An oven stands on a cabinet without a separate frame, so each side must also serve as posts. This is the side under the door's hinges. Heights count from its lower edge, widths inward from its outer face.

- It is 1003 mm deep and 678 mm high, between a floor pan and a deck with rims 25 mm wide.
- It carries 1.6 kN, half of the loaded oven above. The open door raises this to about 2 kN, most of it at the front edge.
- In front, a fascia starts 49 mm in and fills heights 371 to 678 mm. Behind, a strip starts 62.5 mm in and fills 501 to 678 mm.
- Below these, removable panels 0.9 mm thick lie 10 mm behind the cabinet's faces. Their M4 screws are 65 mm in at heights 24 and 343 mm in front, and 80 mm in at 17 and 487 mm behind.
- 150 a year.

Folding the posts out of the side itself saves separate uprights and their welds. One sheet of 0.91 mm steel DC01 is cut, folded, welded into the cabinet and powder coated.

Each upright edge folds three times. The first face, 49 mm in front and 62.5 mm behind, meets the fascia or strip. A return of 11.8 mm then leads back to a lip 28 mm wide. The lip's face lies 10.9 mm deep, so a 0.9 mm panel on it sits 10 mm behind the cabinet's face. Clinch nuts in 5.4 mm holes give the thin lip M4 threads.

The lips end 1 mm below fascia and strip. Above that, the front post has only about 53 mm² of section. If all 2 kN stood on it, it would see 38 MPa.

Flanges 22 mm wide at top and bottom lie on the rims, and stop 2 mm clear of the returns.

The model, in CadQuery:

```python
"""Hinge side panel. Its front edge is at +x. Both upright edges fold into a post, a return and the lip for an access panel.

The origin is the middle of its outer face, with y up and the cabinet's inside toward -z.
The heights in the constants count from the room's floor, 69 mm under the lower edge, and the screws' x from the cabinet's middle.
"""

import math

import cadquery as cq

GA20 = 0.91
CLINCH_HOLE = 5.4


def grid(xs, ys):
    return [(x, y) for x in xs for y in ys]


def pair(half):
    return (-half, half)


CAB_W, CAB_D = 914, 1003
POST_Z0 = 69
POST_Z1 = 747
POST_MID = (POST_Z0 + POST_Z1) / 2
RIM_LIP = 25
REAR_POST, FRONT_POST, RECESS, POST_LIP = 62.5, 49, 10, 28
RETURN = RECESS + 2 * GA20
STRIP_Z0, FASCIA_Z0 = 570, 440
REAR_PANEL_SCREWS, FRONT_PANEL_SCREWS = grid(pair(377), (86, 556)), grid(pair(392), (93, 412))  # x, z


def leg(length, bend, span=None, way=1):
    """One leg of a flange: outside length, from and to along its bend, the same for its flat, and way -1 to bend back."""
    return length, bend, span or bend, way


def flange(side, edge, t, *legs):
    """Legs folded square, one after the other, down from a flat under z = 0. side: degrees from +x; edge: to the first leg's outside."""
    corner, heading = cq.Vector(edge - t / 2, -t / 2), cq.Vector(1, 0)
    folded = cq.Workplane("XZ")
    for k, (length, bend, span, way) in enumerate(legs):
        onward = cq.Vector(heading.y, -heading.x) * way
        centre = corner + (onward - heading) * (1.5 * t)
        middle = (heading - onward) * (t / math.sqrt(2))
        start, end = centre - onward * (2 * t), centre + heading * t
        folded = folded.union(
            cq.Workplane("XZ", origin=(0, bend[1], 0))
            .moveTo(start.x, start.y)
            .threePointArc(centre + middle * 2, centre + heading * (2 * t))
            .lineTo(end.x, end.y)
            .threePointArc(centre + middle, centre - onward * t)
            .close()
            .extrude(bend[1] - bend[0])
        )
        straight = length - (2 if k == len(legs) - 1 else 4) * t
        flat = corner + onward * (1.5 * t + straight / 2)
        folded = folded.union(
            cq.Workplane("XZ", origin=(0, span[1], 0))
            .center(flat.x, flat.y)
            .rect(*((straight, t) if k % 2 else (t, straight)))
            .extrude(span[1] - span[0])
        )
        corner, heading = corner + onward * (length - t), onward
    return folded.rotate((0, 0, 0), (0, 0, 1), side)


def holes(d, x, points, depth=8):
    """Drills along x, to subtract: depth is shared out to both sides of each point (y, z)."""
    return cq.Workplane("YZ", origin=(x, 0, 0)).pushPoints(points).circle(d / 2).extrude(depth / 2, both=True)


half = (POST_Z1 - POST_Z0) / 2
side = cq.Workplane("XY", origin=(0, 0, -GA20)).box(
    CAB_D - 4 * GA20, 2 * half - 4 * GA20, GA20, centered=(True, True, False)
)
for way in (90, 270):
    side = side.union(flange(way, half, GA20, leg(RIM_LIP - 3, pair(CAB_D / 2 - RETURN - 2))))
for way, post, top, screws in ((1, FRONT_POST, FASCIA_Z0, FRONT_PANEL_SCREWS), (-1, REAR_POST, STRIP_Z0, REAR_PANEL_SCREWS)):
    lip = leg(POST_LIP + GA20, sorted((-way * half, way * (top - POST_MID - 1))), way=-1)
    side = side.union(
        flange(90 - 90 * way, CAB_D / 2, GA20, leg(post, pair(half - 2 * GA20), pair(half)), leg(RETURN, pair(half)), lip)
    )
    side = side.cut(
        holes(CLINCH_HOLE, way * (CAB_D / 2 - RETURN), [(z - POST_MID, x - CAB_W / 2) for x, z in screws if x > 0])
    )

result = side
```
